- Closes the outlet under a drone's 10 litre spray tank, and connects the pump's hose.
- Datum: the end face of the tank's neck, which points down.
- Neck: HDPE, right-hand thread, 36 mm over the crests, 33.8 at the root, 4 pitch, from 2.5 to 12 behind the datum. Bore 22. A flange starts 14.9 behind the datum and slopes away to 16 at its rim, 43.8 across.
- Seal: solid rubber ring, 35.9 outside, 23 inside, 2 thick, to be squeezed to 1.7. It must not fall out when the cap is off.
- Hose fitting: G1/4 male, on the axis.
- The cap must come up hard, since the hose tugs at it.
- Opened by hand to drain and rinse. Pesticides, mud.
- 5,000 a year.

PP resists the liquids and is springy enough for the trick that makes this cap cheap. Its inner thread grips the neck's by only 0.65 a side, so it strips off a plain core while warm and no unscrewing mould is needed. For a hand-tight cap that is enough.

A small bead stands 2.9 from the seat. The ring snaps past it and stays in the cap. When the cap is tight the ring is squeezed by 15%, and solid rubber at that squeeze feels firm.

The skirt is 15 long and ends about 2 mm short of the neck's flange. Outside it is 43 across, with 18 flutes for wet fingers.

The top is 3 thick, too thin for the hose thread, so an 18 mm boss adds 6. The G1/4 port is drilled and tapped through all 9 mm, nearly seven turns, with 2.4 of wall round it.

The model, in FreeCAD:

```python
"""Outlet cap."""

import math
import FreeCAD as App
import Part
from FreeCAD import Vector

OUTLET_D = 36
NECK_PITCH = 4
NECK_CREST = 1.2
NECK_FLANK = 35
CAP_PLAY, CAP_GRIP, CAP_THREAD = 0.1, 0.65, (5, 13)  # the caps' threads are shallow enough to strip off their cores
SEAL_T = 1.7
SEAL_BEAD = 2.9
CAP_WALL = 3
DRAIN_D, DRAIN_SKIRT, DRAIN_BOSS, DRAIN_PORT = 43, 15, 18, 13.16  # G1/4 port for a 12 mm hose fitting

ORIGIN, Z_AXIS = Vector(0, 0, 0), Vector(0, 0, 1)


def tan(degrees):
    return math.tan(math.radians(degrees))


def outline(points):
    """A closed wire in the XZ plane through (radius, z) points."""
    corners = [Vector(r, 0, z) for r, z in points]
    return Part.makePolygon(corners + corners[:1])


def turned(points):
    """A body turned about z from (radius, z) points."""
    return Part.Face(outline(points)).revolve(ORIGIN, Z_AXIS, 360)


def helix_cut(r_tip, r_wide, tip, first, turns, pitch, flank, lean=0.0):
    """Right-handed groove of a thread about z, one solid a turn: tip wide at r_tip, opening toward r_wide; its lower corner lies further out by lean."""
    wide = tip + 2 * abs(r_wide - r_tip) * tan(flank)
    section = outline(((r_tip + lean, lean * tan(flank) - tip / 2), (r_wide, -wide / 2), (r_wide, wide / 2), (r_tip, tip / 2)))
    turn = Part.Wire(Part.makeHelix(pitch, pitch, r_tip).Edges).makePipeShell([section], True, True)
    return [turn.translated(Vector(0, 0, first + k * pitch)) for k in range(turns)]


def cap_core(d, skirt):
    """The room in a cap: a bead keeps the gasket, and the thread lies drawn up against the neck's. Its root and crest have draft too."""
    (near, far), bore, tip = CAP_THREAD, d / 2 + CAP_PLAY, d / 2 - CAP_GRIP
    ramp, slack = (CAP_PLAY + CAP_GRIP) * tan(NECK_FLANK), NECK_PITCH - 2 * NECK_CREST - 2 * CAP_GRIP * tan(NECK_FLANK)
    wall = ((bore + 0.05, 0), (bore + 0.15, -near), (tip - 0.05, -near - ramp), (tip + 0.1, ramp - far), (bore + 0.2, -far), (bore + 0.5, 0.6 - skirt), (bore + 1.1, -skirt))
    core = turned(((0, -skirt), *wall[::-1], (0, 0))).rotated(ORIGIN, Z_AXIS, 37)
    for groove in helix_cut(bore, tip - 0.3, NECK_PITCH - NECK_CREST - 2 * ramp, slack / 2 - SEAL_T - 3.5 * NECK_PITCH, 3, NECK_PITCH, NECK_FLANK, 0.1):
        core = core.fuse(groove)
    return core.cut(turned(((bore + 0.4, 0.5 - SEAL_BEAD), (tip, -SEAL_BEAD), (bore + 0.4, -1 - SEAL_BEAD))))


def outlet_cap_moulding():
    """z = 0 on the gasket's seat, 1.7 below the neck's end when the cap is tight; z points down, away from the tank."""
    outer = DRAIN_D / 2
    cap = turned(((DRAIN_PORT / 2 - 1, 0), (DRAIN_PORT / 2, -DRAIN_SKIRT), (outer, -DRAIN_SKIRT), (outer - 0.4, CAP_WALL - 1), (outer - 1.4, CAP_WALL),
                  (DRAIN_BOSS / 2 + 0.2, CAP_WALL), (DRAIN_BOSS / 2, CAP_WALL + 6), (DRAIN_PORT / 2 - 1.15, CAP_WALL + 6)))
    cap = cap.cut(cap_core(OUTLET_D, DRAIN_SKIRT))
    start = Vector(outer + 1.2, 0, 2 - DRAIN_SKIRT)
    way = Vector(outer + 1, 0, CAP_WALL + 1) - start
    flute = Part.makeCone(3.8 / 2, 4.4 / 2, way.Length, start, way)
    return cap.cut([flute.rotated(ORIGIN, Z_AXIS, 10 + k * 20) for k in range(18)])


cap = outlet_cap_moulding()
cap = cap.cut(Part.makeCylinder(DRAIN_PORT / 2, DRAIN_SKIRT + 1, Vector(0, 0, -1)))

result = cap
Part.show(result)
```
